- The upright grip of a freezer door, pulled with one hand; it swings outward with two levers.
- Datum: the bar's centre for heights; the levers' mounting faces for depth.
- Each lever offers a flat tongue on the door side of the bar, 25 mm wide, 37 mm high and 5 mm thick, with a 4.5 mm hole. The lever's arm ends against one side of the bar, 14.5 mm from the hole's centre. The holes are 250 mm apart in height, 125 mm either side of centre.
- M4 × 12 screws come through the tongues from the door side.
- The door's face lies 54 mm behind the mounting faces, which is room enough for fingers.
- Load: 100 N at any point along the bar.
- Touched all day, with gloves; wiped with 70% ethanol.
- 2,000 a year.

Strength hardly matters here: 100 N in the middle of a 250 mm span gives 6.25 N·m, or 9 MPa in a 29 × 12 mm section. Grip and thread depth set the size.

The 29 mm width covers the 25 mm tongues. Of each 12 mm screw, 5 mm lies in the tongue and 7 mm enters the bar. I tap 8.2 mm deep and drill to 9.5 mm, so 2.5 mm of metal stays in front, or 1.5 mm at the tip of the drill's point, and the face that people see has no holes.

The bar is 344 mm long, 47 mm past each screw. Between the levers there is ample room for a hand.

It is a rectangular aluminium bar with 1.5 mm corner radii, cut to length, rounded at the ends, drilled, tapped and powder-coated. 29 × 12 mm with these radii is not a stock size, so the section needs an extrusion die of its own: a simple one, for some 690 m of bar a year. Each handle bar weighs about 0.32 kg.

The edges round the two sawn ends are rounded to 1 mm before coating. Left sharp, on a grip that is touched all day, they would catch gloves, and the powder would run thin on them.

The model, in FreeCAD:

```python
"""Handle bar. The origin is its centre; +Y points to the door, and the levers' mounting faces lie at y = +6."""

import FreeCAD as App
import Part
from FreeCAD import Vector

BAR_W = 29
BAR_T = 12
BAR_L = 344
BRACKET_PITCH = 250

bar = Part.makeBox(BAR_W, BAR_T, BAR_L, Vector(-BAR_W / 2, -BAR_T / 2, -BAR_L / 2))
long_edges = [e for e in bar.Edges if abs(e.BoundBox.ZLength - BAR_L) < 0.01]
bar = bar.makeFillet(1.5, long_edges)
end_edges = [e for e in bar.Edges if e.BoundBox.ZLength < 0.01]
bar = bar.makeFillet(1, end_edges)  # the sawn ends, for gloves and powder

for z in (-BRACKET_PITCH / 2, BRACKET_PITCH / 2):
    at = Vector(0, BAR_T / 2, z)
    bar = bar.cut(Part.makeCylinder(4 / 2, 8.2, at, Vector(0, -1, 0)))
    bar = bar.cut(Part.makeCylinder(3.3 / 2, 9.5, at, Vector(0, -1, 0)))

result = bar
Part.show(result)
```
